We need a front rail for the pair of small drawers in a tabletop chest. One lies under them, and the same piece turned over lies above them, so 300 a year. Its front shows and is polished.

Take the datum at the middle of the front face, on the underside. The case sides' inner faces stand 102.5 mm to each hand. Each has a housing 10.2 high and 3 deep that starts 9.5 back with 2.5 mm corner radii, and a hole 6.5 back and 5 up for a nail 1.4 mm thick and 25 long. A shelf 10 thick is glued along the rear face, 18 back, and must come out level above and below. On the upper face, in the middle, stands an upright 9 wide and 18 deep. Its square tenon is 9 wide and 2.8 long, and lies from 8 to 18 back.

Full drawers, drawn out, press on the rail with about 8 N in all.

Level faces with the shelf fix the height at 10 mm and the depth at 18. The material is mahogany, since the front shows, with the grain along the length; it is sawn, then routed.

Between shoulders the rail is 205 mm long. A stub tenon 6 deep and 3 long at each end starts 12 back, just where the side's rounded housing corner ends. The shoulder in front of it hides the housing.

The upright's housing is 9.2 wide and 3 deep. It starts 5.5 back and runs out at the rear, so its own 2.5 mm corners finish where the tenon begins, at 8. The upright covers it from the front. Under it 7 mm of wood remains: even with all 8 N at mid-span, 8 × 205 / 4 / (18 × 7² / 6) gives under 3 MPa.

Each end has a 1.1 mm pilot, 10 deep, because a nail so near the front edge could split the rail.

CAD program (CadQuery, mm):

```python
"""Housed rail. Takes a tenon of the divider's edge: one under the short drawers, and one turned over above them."""

import cadquery as cq

WIDTH = 223
SIDE_T = 9
RAIL_T = 10  # the boards behind the rails are as thick
DIVIDER_T = 9
RAIL_D = 18
TENON_T = 6  # stub tenons of the rails
EDGE_TENON = 10  # stub tenons of the divider's edge
HOUSING = 3  # depth of the housings, here and in the case sides
HOUSING_R = 2.5  # the cutter's corners
FIT = 0.2  # play in housings and grooves
INSIDE_W = WIDTH - 2 * SIDE_T
BOARD_L = INSIDE_W + 2 * HOUSING
EDGE_HOUSING_X = RAIL_D - EDGE_TENON - HOUSING_R
NAIL_PILOT = 1.1
END_PILOT_L = 10  # in the rail's ends
RAIL_NAIL = 6.5
ACROSS = (False, True, False)


def rail(height):
    board = cq.Workplane("XY").box(RAIL_D, INSIDE_W, height, centered=ACROSS)
    tenons = (
        cq.Workplane("XY", origin=(RAIL_D - TENON_T, 0, 0))
        .box(TENON_T, BOARD_L, height, centered=ACROSS)
    )
    pilots = (
        cq.Workplane("XZ", origin=(0, -INSIDE_W / 2, 0))
        .center(RAIL_NAIL, height - RAIL_T / 2)
        .circle(NAIL_PILOT / 2)
        .extrude(-END_PILOT_L)
        .mirror("XZ", union=True)
    )
    return board.union(tenons).cut(pilots)


plain = rail(RAIL_T)

# stopped housing
housing = (
    cq.Workplane("XY", origin=(EDGE_HOUSING_X, 0, RAIL_T))
    .rect(RAIL_D, DIVIDER_T + FIT, centered=(False, True))
    .extrude(-HOUSING)
    .edges("|Z")
    .fillet(HOUSING_R)
)

result = plain.cut(housing)
```
